Three cross members keep the lower edges of a rover's two side frames at their distance, under a turning tube. Each has the same job.

- The side frames' inner faces are 206 mm apart. Both have 4.5 mm holes on the member's axis.
- An M4 screw comes through each frame and reaches 9 mm past its inner face. Its clamp is about 1.5 kN.
- Room: the tube's underside is 8 mm above the axis. Beside one of the three, a gear case has a flat wall 5.5 mm from the axis.
- It is put in from below, between frames that already stand.
- Dry, abrasive dust; no moving contact.
- 15 a year.

The gear case decides the diameter. With 5.5 mm from axis to wall, a 10 mm round bar leaves 0.5 mm, and the next common size up would touch. It also keeps 3 mm below the tube.

Bright 6061 bar already has the right outside, so it is only sawn, faced to 206 mm and tapped. Flat ends let it slide up between the standing frames. The M4 threads are 13 mm deep, so the screws, which enter 9 mm, never bottom.

Each end has a 0.5 mm chamfer. The ring that bears on the frame is then 9 mm outside and 4.5 mm inside, 48 mm², and the clamp presses it with 1500 / 48 = 31 MPa, which aluminium bears easily.

CAD program (OpenSCAD, mm):

```openscad
// Tie bar.

$fn = 96;

THREAD_PITCH = [[3, 0.5], [4, 0.7], [5, 0.8], [6, 0.75]];
LEAD_IN = 0.5;
INNER_Y = 103;
TIE_BAR_D = 10;
TIE_THREAD_L = 13;
eps = 0.01;

// Cutter for a tapped hole going down from the origin; the drill runs three pitches further.
module blind_thread(d, depth) {
    pitch = lookup(d, THREAD_PITCH);
    drill_depth = depth + 3 * pitch;
    translate([0, 0, -depth])
        cylinder(d = d, h = depth + eps);
    translate([0, 0, -drill_depth])
        cylinder(d = d - pitch, h = drill_depth + eps);
}

// Round bar with both ends chamfered.
module bar(d, length, chamfer) {
    r = d / 2;
    rotate_extrude()
        polygon([
            [0, -length / 2],
            [r - chamfer, -length / 2],
            [r, -length / 2 + chamfer],
            [r, length / 2 - chamfer],
            [r - chamfer, length / 2],
            [0, length / 2]
        ]);
}

difference() {
    bar(TIE_BAR_D, 2 * INNER_Y, LEAD_IN);
    for (a = [0, 180])
        rotate([a, 0, 0])
            translate([0, 0, INNER_Y])
                blind_thread(4, TIE_THREAD_L);
}
```
